Inside the central air chamber of a pile turner's back wall, a second air supply has to pass through without mixing. This part takes it from one inlet to two outlets.

All three openings are in the chamber's rear skin, 46 mm in diameter, on one vertical line. From the machine's swivel axis their heights are −30 mm (inlet), −240 and +240 mm (outlets).

Room inside the chamber:
- 78 mm from the rear skin to the slotted wall, of which at least 20 mm must stay free for the chamber's own air.
- Partitions stand 43 mm to one side of the line and 130 mm to the other.

Flow is 140 m³/h at 0.2 bar, with little loss. The joint to the skin must be airtight and stand constant shaking. Separate plates close any open ends. 20 a year.

A straight closed duct against the rear skin joins the three openings. Standard rectangular tube gives four airtight sides at once, so I saw it from 80 x 50 x 2 mm S235 and only have to cut the ports. S235 also welds readily to the chamber.

The 80 mm side lies on the skin. Centred on the ports, it reaches 40 mm each way and clears the near partition by 3 mm. The 50 mm depth leaves 28 mm in front for the chamber's own air.

Inside, the air splits up and down, and 76 x 46 mm carries each half, 70 m³/h, at about 6 m/s. The inlet port, 46 mm in diameter, takes the whole flow at 23 m/s. That is about 0.003 bar of dynamic pressure, small against 0.2 bar.

The tube is 560 mm long, 40 mm past each outlet's centre. That leaves 17 mm of wall beyond the port for the weld. The ports go through the rear side only.

The model, in CadQuery:

```python
"""Air riser. Z is the height from the swivel axis; the side at +Y lies on the chamber's rear skin."""

import cadquery as cq

AIR_DUCT = (80, 50, 2)
AIR_DUCT_Z = 240
AIR_PORT = 46
STUB_Z = 30
RISER_HALF, RISER_PORTS = AIR_DUCT_Z + AIR_DUCT[0] / 2, (-AIR_DUCT_Z, -STUB_Z, AIR_DUCT_Z)

w, h, wall = AIR_DUCT

bore = (
    cq.Workplane("XY")
    .box(w - 2 * wall, h - 2 * wall, 2 * RISER_HALF)
    .edges("|Z")
    .fillet(wall)
)
ports = (
    cq.Workplane("XZ")
    .pushPoints([(0, z) for z in RISER_PORTS])
    .circle(AIR_PORT / 2)
    .extrude(-h)
)

result = (
    cq.Workplane("XY")
    .box(w, h, 2 * RISER_HALF)
    .edges("|Z")
    .fillet(2 * wall)
    .cut(bore)
    .cut(ports)
)
```
